- Carries exchangeable tools on the front of a robot's vertical slide.
- Datum: the slide's lower edge, on its centre line.
- Slide: M4 threads 7.5 mm up and 31.5 mm to each side, and 40 mm up on the centre line.
- A hollow pilot bush, 21.98 mm outside, stands 23 mm up and locates slide and tool. A 4 mm dowel beside it, 21 mm to the left, stops rotation. Both must stand out front and back.
- Tools: four M4 screws on a 30 mm square round the bush.
- An iron's 12 mm plug passes through the bush.
- At the top of travel, a hood's edge comes to 48 mm up.
- Load: 5 kg, its centre 34 mm ahead of the tool's seat.
- 400 a year.

Tools must return to the same place, so the bar holds the locating parts and the screws only clamp. It is milled from 10 mm 6061-T6 plate and anodised.

The central pad is 52 mm wide and 46 mm high, which stays 2 mm below the hood. Its 22.01 mm bore takes the bush with 0.03 mm of play and has a 0.5 mm lead-in. With that play alone the bush can come away with a tool, so it is bonded into the bar with retaining compound, after anodising. It stands out 3.9 mm at the back, as the slide's seat is 4 mm deep and the bar must lie flat, and 4.1 mm in front. The dowel's hole is 3.98 mm, a press fit, so the dowel stays in the bar when tools change. Four M4 threads go right through.

A lower strip, 15 mm high and 104 mm wide, reaches the two outer slide screws. All three slide screws are sunk, so the tool seats flat. The load tips the bar with 49 x 44 = 2,160 N mm about its lower edge. The top screw, 40 mm up, takes about 54 N of that.

CAD program (build123d, mm):

```python
"""Tool bar. Its origin is the slide's lower edge, on the centre line of the slide's front face; x points up, y to the left (seen from the front) and z forward."""

from build123d import *

CLEAR = {3: 3.4, 4: 4.5, 5: 5.5, 6: 6.6, 8: 9}
SINK = {3: (6.2, 3.3), 4: (7.5, 4.4), 5: (9.5, 5.4)}  # counterbores for ISO 4762: diameter, depth
DOWEL_TIGHT = 3.98
LEAD_IN = 0.5
BAR_W, BAR_H, BAR_T, BAR_PAD = 104, 15, 10, (46, 52)
BAR_SCREWS, TOOL_U, TOOL_SQUARE = [(7.5, -31.5), (7.5, 31.5), (40, 0)], 23, 30  # from the slide's foot; tool face: four M4 on a 30 mm square
BUSH = (19, 21.98)
BUSH_SEAT_D = 22.01
TOOL_DOWEL_V = 21
UP = (0, 0, 1)
HANG = (Align.CENTER, Align.CENTER, Align.MAX)


def facing(points, out):
    """A place at each point, its z pointing out of the metal."""
    return [Plane(point, z_dir=out).location for point in points]


def level(points, z, out=UP):
    return facing([(x, y, z) for x, y in points], out)


def square(a, b):
    return [(i * a / 2, j * b / 2) for i in (-1, 1) for j in (-1, 1)]


def moved(points, *centres):
    return [(x + a, y + b) for a, b in centres for x, y in points]


def drill(places, d, depth):
    with Locations(*places):
        Cylinder(d / 2, depth, align=HANG, mode=Mode.SUBTRACT)


def counterbore(places, m, through, sink=None):
    drill(places, CLEAR[m], through)
    drill(places, SINK[m][0], sink or SINK[m][1])


def lead_in(places, d):
    with Locations(*places):
        Cone(d / 2, d / 2 + LEAD_IN, LEAD_IN, align=HANG, mode=Mode.SUBTRACT)


def area(x, y, mode=Mode.ADD, radius=0):
    with Locations((sum(x) / 2, sum(y) / 2)):
        size = abs(x[1] - x[0]), abs(y[1] - y[0])
        RectangleRounded(*size, radius, mode=mode) if radius else Rectangle(*size, mode=mode)


def bush_seat(places, depth, through):
    """Takes the pilot bush; the iron's plug passes right through."""
    drill(places, BUSH[0], through)
    drill(places, BUSH_SEAT_D, depth)
    lead_in(places, BUSH_SEAT_D)


with BuildPart() as bar:
    with BuildSketch() as outline:
        area((0, BAR_H), (-BAR_W / 2, BAR_W / 2))
        area((0, BAR_PAD[0]), (-BAR_PAD[1] / 2, BAR_PAD[1] / 2))
        fillet(outline.vertices().group_by(Axis.X)[1].sort_by(Axis.Y)[1:3], 3.5)
    extrude(amount=BAR_T)
    counterbore(level(BAR_SCREWS, BAR_T), 4, BAR_T)
    drill(level(moved(square(TOOL_SQUARE, TOOL_SQUARE), (TOOL_U, 0)), BAR_T), 4, BAR_T)
    drill(level([(TOOL_U, TOOL_DOWEL_V)], BAR_T), DOWEL_TIGHT, BAR_T)
    bush_seat([Pos(TOOL_U, 0, BAR_T)], BAR_T, BAR_T)  # the bush is bonded in, 3.9 out at the back

result = bar.part
```
